We need the left wall of the turning tower that carries a robot's lifting arm.

Datum: the tower's turning axis at the top of its foot plate; x ahead, z up.

- Below: the foot plate, from x = -123 to 147.
- Above: a collar plate at z = 469. Through it the arm pulls up with as much as 56 kN, shared by both side walls.
- Behind: a back plate whose outer face starts at x = -115 and leans back 5 degrees.
- In front: an upright plate with its face at x = 147, up to z = 76. From z = 78 a removable cover leans back 19.5 degrees.
- The lift cylinder's 30 mm foot pin passes through at (85, 131). Inner lugs carry its load, so this wall mustn't. A retaining plate outside has M5 screws 34 mm above and below the pin.
- Two oil hoses, 9.3 mm thick with 14 mm nuts, leave through this wall near x = -30, z = 43.

The load's tipping moment at the foot is 4.2 kNm. One per robot, 12 robots a year.

This wall is a flat tension and bending member, so it is one laser-cut plate of S355, 5 mm thick, welded to its neighbours.

Its outline follows them: 267 mm long at the foot, 170 mm at the collar. The rear edge stands 5 mm proud of the back plate, which leaves room for a fillet weld.

At the top, half the arm's pull gives 28 kN / (5 × 170 mm) = 33 MPa. At the foot the hose opening is the weak place. There this wall keeps 147 of its 271 mm and the wall opposite is whole, which leaves 2,088 mm² in the two. The 4.2 kNm gives 43 MPa at the rear edge and the arm's 56 kN pull adds 27 MPa. That makes 70 MPa, a fifth of the steel's yield strength of 355 MPa.

That opening is a slot 124 × 44 mm with round ends, long enough for the hoses to sweep back as they leave. The pin's hole is 30.6 mm, so the pin touches the lugs first. The M5 holes are tapped straight into the plate.

The model, in build123d:

```python
"""Tower left side.

Here x runs ahead, y up and z to the right. The turning axis lies at x = z = 0, and the foot plate's top,
the brief's z = 0, at y = 552. The wall fills z = -135 to -130.
"""

import math
from collections import namedtuple
from build123d import *

Screws = namedtuple("Screws", "kind size length grip seats")  # grip: what lies between head and thread; seats: under the heads, z outward
Ram = namedtuple("Ram", "bore rod stroke closed tube pin width valve ports extension")  # valve: its place from the foot; ports: 1 toward the rod, -1 toward the foot; extension: extra rod outside the barrel
BUTTON = "ISO7380"
PITCH = {3: 0.5, 4: 0.7, 5: 0.8, 6: 1.0, 8: 1.25, 10: 1.5, 12: 1.75, 16: 2.0}
UP = (0, 0, 1)
BOTH = (1, -1)
HERE = Location()
OVER = Rot(180, 0, 0)  # from the tower's right side to its left


def seats(way, points):
    return tuple(Location(Plane(origin=p, z_dir=way)) for p in points)


def polar(radius, angle, about=(0, 0)):
    return about[0] + radius * math.cos(math.radians(angle)), about[1] + radius * math.sin(math.radians(angle))


FOOT_Z = 540
FOOT_T = 12
LIFT = Ram(63, 35, 270, 550, 75, 30, 35, 95, 1, 25)
LIFT_FOOT = (85, 683)
TOWER_HALF, TOWER_T, TOWER_FOOT = 135, 5, FOOT_Z + FOOT_T
BACK_X, BACK_LEAN, APRON_X, APRON_TOP, FRONT_LEAN = -115, 5, 147, 630, 19.5
COLLAR_Z = 1021
PIN_PLATE_SCREWS = Screws(BUTTON, 5, 10, 4, seats(UP, [(0, s * 34, TOWER_HALF + 4) for s in BOTH]))
CUT = Mode.SUBTRACT


def face_through(corners):
    """A face from corners, each one point or the three points of an arc."""
    edges = []
    for here, after in zip(corners, corners[1:] + corners[:1]):
        if len(here) == 3:
            edges.append(Edge.make_three_point_arc(*here))
        if (after[0] - here[-1]).length > 1e-6:
            edges.append(Edge.make_line(here[-1], after[0]))
    return Face(Wire(edges))


def outline(*points):
    """A sketch through (x, y) or (x, y, corner radius)."""
    at, corners = [Vector(*p[:2]) for p in points], []
    for k, p in enumerate(points):
        a, b = (at[k - 1] - at[k]).normalized(), (at[(k + 1) % len(at)] - at[k]).normalized()
        half, r = math.acos(max(-1, a.dot(b))) / 2, p[2] if len(p) > 2 else 0
        corners.append([at[k] + a * r / math.tan(half), at[k] + (a + b).normalized() * (r / math.sin(half) - r), at[k] + b * r / math.tan(half)] if r else [at[k]])
    return face_through(corners)


def wrapped(*points):
    """A sketch drawn taut, counterclockwise, round points (x, y) and circles (x, y, radius); a negative radius is hollow."""
    rounds = [(*p, 0)[:3] for p in points]
    sides = [math.degrees(math.atan2(b[1] - a[1], b[0] - a[0]) - math.acos((a[2] - b[2]) / math.dist(a[:2], b[:2]))) for a, b in zip(rounds, rounds[1:] + rounds[:1])]
    turns = [(a, a + (b - a) % math.copysign(360, r) / 2, b) for a, b, (_, _, r) in zip(sides[-1:] + sides, sides, rounds)]
    return face_through([[Vector(*polar(r, a, (x, y))) for a in turn[:3 if r else 1]] for (x, y, r), turn in zip(rounds, turns)])


def slot(a, b, width):
    return wrapped((*a, width / 2), (*b, width / 2))


def disc(d, x=0, y=0):
    return Face(Wire.make_circle(d / 2, Plane((x, y, 0))))


def plate(sketch, start, thick, plane=Plane.XY, mode=Mode.ADD):
    extrude(plane.offset(start) * sketch, amount=thick, dir=plane.z_dir, mode=mode)


def pierce(*sketches, plane=Plane.XY):
    """Cuts right through."""
    extrude([plane.offset(-2000) * s for s in sketches], amount=4000, dir=plane.z_dir, mode=CUT)


def tap_depth(screws):
    return screws.length + 2 * PITCH[screws.size]


def tapped(screws, *frames):
    """Tapped holes, two pitches past the tips and drilled two more."""
    d, pitch, deep = screws.size, PITCH[screws.size], tap_depth(screws)
    section = outline((0, 1 - screws.grip), (d / 2, 1 - screws.grip), (d / 2, -deep), ((d - pitch) / 2, -deep), ((d - pitch) / 2, -deep - 2 * pitch), (0, -deep - 2 * pitch - 0.3 * (d - pitch)))
    with Locations(*[frame * seat for frame in frames or [HERE] for seat in screws.seats]):
        add(Solid.revolve(Plane.XZ * section, 360, Axis.Z), mode=CUT)


TOWER_H = COLLAR_Z - TOWER_FOOT


def tower_side(start):
    rear = BACK_X - 5
    plate(outline((rear, TOWER_FOOT), (APRON_X, TOWER_FOOT), (APRON_X, APRON_TOP), (APRON_X - (COLLAR_Z - APRON_TOP) * math.tan(math.radians(FRONT_LEAN)), COLLAR_Z),
                  (rear - TOWER_H * math.tan(math.radians(BACK_LEAN)), COLLAR_Z)), start, TOWER_T)
    pierce(disc(LIFT.pin + 0.6, *LIFT_FOOT))
    tapped(PIN_PLATE_SCREWS, Pos(*LIFT_FOOT), Pos(*LIFT_FOOT) * OVER)


with BuildPart() as part:
    tower_side(-TOWER_HALF)
    pierce(slot((-70, 595), (10, 595), 44))  # hose way

result = part.part
```
